- Connects an air cylinder's rod to the two links that swing a drinks shaker's lid.
- Datum: the end face of the rod, 8 mm across, with an M4 thread 10 mm deep; z into the rod.
- Links: one on each side, with their inner faces 8.3 mm apart. They hang on a 4 mm pin that crosses the rod's axis at z -6.
- Force along the rod: 121 N pushing, 90 N pulling. At mid-stroke the links lean by 15° and add up to 33 N sideways.
- The pin turns a little at each stroke.
- Rinsed with water, juice and cleaner many times a day.
- 1,000 a year.

Everything here fits in a round bar of 8 mm: it matches the rod, and it passes between the links with 0.3 mm to spare. So the part is turned, threaded and parted off, then cross drilled and reamed to 4 mm. Stainless 303 cuts well and stands the rinsing.

The body is 10.5 mm long. It keeps 2 mm of steel beside the pin and 2.5 mm beyond it, and its end is chamfered 1 mm.

An M4 stud, 7 mm long, screws into the rod until the shoulder bears on the rod's face. A relief of 3 mm diameter behind the thread lets that shoulder seat fully, and it is the weakest section. The pull gives 90 / 7.1 = 13 MPa there. If the shoulder took no share at all, the side force would add 33 x 7.4 / 2.65 = 92 MPa, which the steel still bears.

The part in build123d (millimetres):

```python
"""Rod eye. Its M4 stud screws into the cylinder's rod; the shoulder bears on z = 0."""

from build123d import *

ROD_D = 8
CRANK_PIN_D = 4
EYE_L = 6
EYE_STUD = 7
DOWN = (Align.CENTER, Align.CENTER, Align.MAX)


def half_section(*corners):
    """Half the section of a round piece, from (radius, z) corners; a third number chamfers that corner."""
    points = []
    for k, (r, z, *size) in enumerate(corners):
        here = Vector(r, z)
        beside = (corners[k - 1], corners[(k + 1) % len(corners)])
        points += [here + (Vector(*b[:2]) - here).normalized() * size[0] for b in beside] if size else [here]
    with BuildSketch(Plane.XZ) as section:
        with BuildLine():
            Polyline(*points, close=True)
        make_face()
    return section.sketch


def drilled(places, d, depth):
    with Locations(*places):
        Cylinder(d / 2, depth, align=DOWN, mode=Mode.SUBTRACT)


with BuildPart() as eye:
    revolve(half_section((0, -EYE_L - 4.5), (ROD_D / 2, -EYE_L - 4.5, 1), (ROD_D / 2, 0), (1.5, 0), (1.5, 1.4), (2, 1.4),
                         (2, EYE_STUD, 0.5), (0, EYE_STUD)))
    drilled([Pos(0, ROD_D / 2, -EYE_L) * Rot(-90, 0, 0)], CRANK_PIN_D, ROD_D)

result = eye.part
```
